This is the outer tube of an electric ram with 44 mm stroke, in plain view on a 1:14 excavator; to look right it may be 9 mm thick at most. Distances are from its rear end, in mm.

- 0–3.5: end cap, thread M6.5 × 0.5
- 3.5–22.5: gearmotor, 6 across, inserted from the rear
- 22.8–24.8: threaded ring, M6.5 × 0.5, which preloads the bearings
- 24.8–34.2: two thrust bearings, 6 across, with the screw's head between them; the front one needs a shoulder at 34.2
- From there a nut, 5.4 across and 5.5 long, travels 44
- Front end: a bonded gland, spigot 5.5 across, which takes up 3 beyond the nut's travel

The ram pushes and pulls 100 N, or 216 N if the motor stalls. Sand and handling; 40 a year.

Everything goes in along one axis, so the barrel is a straight tube with steps, turned from 6061-T6. It is sawn, faced, counterbored and tapped from the rear. Hard anodising gives the sliding nut a hard bore and the outside a skin that resists sand.

The outside is 8 mm. The rear bore is 6.1 mm, just enough to pass motor and bearings, and 26 mm of it is threaded M6.5 × 0.5. One thread takes both ring and cap. At 34.2 mm the bore steps down to 5.6 mm. That step is the front bearing's shoulder, and the narrower bore guides the nut.

The length is 34.2 + 5.5 + 44 + 3 = 86.7 mm: shoulder, nut, stroke and gland.

The weakest section is at the thread, where 0.75 mm of wall remains. Its area is 17 mm², so a stalled motor's 216 N gives 13 MPa, far below what the alloy bears.

CAD program (CadQuery, mm):

```python
"""Medium barrel."""

import cadquery as cq

BARREL_D = 8
BARREL_BORE = 5.6
MOTOR_BORE = 6.1
BARREL_START = 3.5
MOTOR_START = 7
MOTOR_L = 19
MOTOR_GAP = 0.3
BARREL_THREAD = 6.5
BARREL_TAP = 26
THRUST_L = 2.8
DISC_FITTED = 0.42
SCREW_HEAD_H = 3
BEARING_NUT_L = 2
NUT_L = 5.5
GLAND_L = 3
BEARING_NUT_AT = MOTOR_START + MOTOR_L + MOTOR_GAP
SCREW_AT = BEARING_NUT_AT + BEARING_NUT_L + THRUST_L + DISC_FITTED + SCREW_HEAD_H      # under its head
BARREL_STEP = SCREW_AT + DISC_FITTED + THRUST_L
STROKES = {"Short": 21, "Medium": 44, "Lift": 52, "Dipper": 59}


def turned_part(profile):
    """A solid of revolution about z from (radius, z) corners."""
    return cq.Workplane("XZ").polyline(profile).close().revolve(360, (0, 0, 0), (0, 1, 0))


def barrel_length(size):
    return BARREL_STEP + NUT_L + STROKES[size] + GLAND_L - BARREL_START


size = "Medium"

r, length, step = BARREL_D / 2, barrel_length(size), BARREL_STEP - BARREL_START

result = turned_part([(BARREL_THREAD / 2, 0), (r, 0), (r, length), (BARREL_BORE / 2, length), (BARREL_BORE / 2, step), (MOTOR_BORE / 2, step),
                    (MOTOR_BORE / 2, BARREL_TAP), (BARREL_THREAD / 2, BARREL_TAP)])
```
